- Drives the wheel that rolls a robot's forearm.
- All lengths count from the flange of its 2.3 kW motor.
- Motor shaft: 22 across, shoulder at 8, tip at 55, M6 thread in the tip, key 6 x 6 x 36 with 2.8 in the hub.
- Wheel: module 2, 64 teeth, 20°, teeth from 76 to 94, axes 85 apart.
- A drawn-cup needle bearing for a 35 shaft, 12 wide, sits in the housing from 99 to 111. The pinion enters it blind as the motor is fitted.
- A cap with a 28 flange clamps the gear's far end.
- 28.7 N m at peak, both ways; 4,500 rpm at most; greased.
- 500 needed each year.

The wheel's teeth begin 21 mm beyond the motor shaft's tip, so the pinion has to be its own shaft extension. It is one long sleeve from 8 to 111 mm, with a 22 mm bore and a broached keyway.

At peak torque the teeth push with 28.7 / 0.021 / cos 20° = 1,450 N. The nose runs in the needle bearing. Taking the flange as the other support, the bearing carries 1,450 x 85 / 105 = 1,170 N of this, and the motor's shaft is spared most of the bending.

The needles run on the steel itself, so the nose must be hard and round. 16MnCr5 is case-hardened for both teeth and nose, and the nose is ground to 35 h6 (34.984 to 35.000 mm), which leaves up to 0.08 mm of play. A nose of 34.96 mm, eased like the robot's sliding seats, would be 0.024 mm under the least size that h6 allows a needle raceway, and would leave up to 0.10 mm.

The 21 teeth are 20 mm wide and overlap the wheel by 1 mm at each end. Hub (36 mm) and nose both lie under the 37 mm root circle, so the hob passes over them.

CAD program (CadQuery, mm):

```python
"""Roll pinion."""

import math
import cadquery as cq


def polar(radius, angle):
    return radius * math.cos(math.radians(angle)), radius * math.sin(math.radians(angle))


def mirrored(points):
    return [(x, -y) for x, y in points]


BACKLASH = 0.07  # off the teeth of each gear
WRIST_KEY = (6, 6, 36, 3.5, 2.8)
HK3512 = (35, 42, 12)
PILOT_LENGTH, SHAFT = 6, 22  # of the wrist motor
WRIST_MODULE, ROLL_TEETH = 2, 21
ROLL_BEARING = 99  # from the roll motor's flange to the needle bearing on its pinion's nose
ROLL_PINION = (75, 95, ROLL_BEARING + HK3512[2])


def half_gap(module, teeth, radius, backlash=BACKLASH):
    """Half the angle between two 20 degree involute teeth at a radius."""
    pitch, pressure = module * teeth / 2, math.radians(20)
    roll, gap = math.acos(min(pitch * math.cos(pressure) / radius, 1)), module * math.pi / 2 + backlash
    return math.degrees(gap / 2 / pitch - math.tan(pressure) + pressure + math.tan(roll) - roll)


def tooth_gap(module, teeth, z0, z1, addendum=1.1):
    """The gap along +x, from the root, foot, middle and tip of one flank."""
    pitch = module * teeth / 2
    radii = pitch - 1.25 * module, max(0.945 * pitch, pitch - module), pitch + 0.1 * module, pitch + addendum * module
    left = [polar(r, half_gap(module, teeth, r)) for r in radii]
    right = mirrored(left)
    return (
        cq.Workplane("XY", origin=(0, 0, z0))
        .moveTo(*left[1])
        .threePointArc(left[2], left[3])
        .lineTo(left[3][0] + left[3][1], 0)
        .lineTo(*right[3])
        .threePointArc(right[2], right[1])
        .lineTo(*right[0])
        .lineTo(*left[0])
        .close()
        .extrude(z1 - z0)
    )


def spur_teeth(module, teeth, z0, z1):
    """The gaps, which leave a tooth over the keyway at +x."""
    gap = tooth_gap(module, teeth, z0, z1).val()
    return cq.Workplane("XY").polarArray(0, 180 / teeth, 360, teeth).eachpoint(lambda loc: gap.moved(loc))


ROLL_NOSE = HK3512[0]  # the needles run on it, so it is ground to h6

start, edge = PILOT_LENGTH + 2, 0.5
hub, tip, nose, bore = (SHAFT + 14) / 2, WRIST_MODULE * (ROLL_TEETH + 2) / 2, ROLL_NOSE / 2, SHAFT / 2
z0, z1, end = ROLL_PINION

# hobbed and hardened; the flanks are not ground
blank = (
    cq.Workplane("XZ")
    .polyline([
        (hub - edge, start), (hub, start + edge), (hub, z0), (tip, z0), (tip, z1),
        (nose, z1), (nose, end - edge), (nose - edge, end),
        (bore + edge, end), (bore, end - edge), (bore, start + edge), (bore + edge, start),
    ])
    .close()
    .revolve(360, (0, 0, 0), (0, 1, 0))
)
keyway = cq.Workplane("XY").box(bore + WRIST_KEY[4], WRIST_KEY[0], 400, centered=(False, True, True))

result = blank.cut(spur_teeth(WRIST_MODULE, ROLL_TEETH, z0 - 1, z1 + 1)).cut(keyway)
```
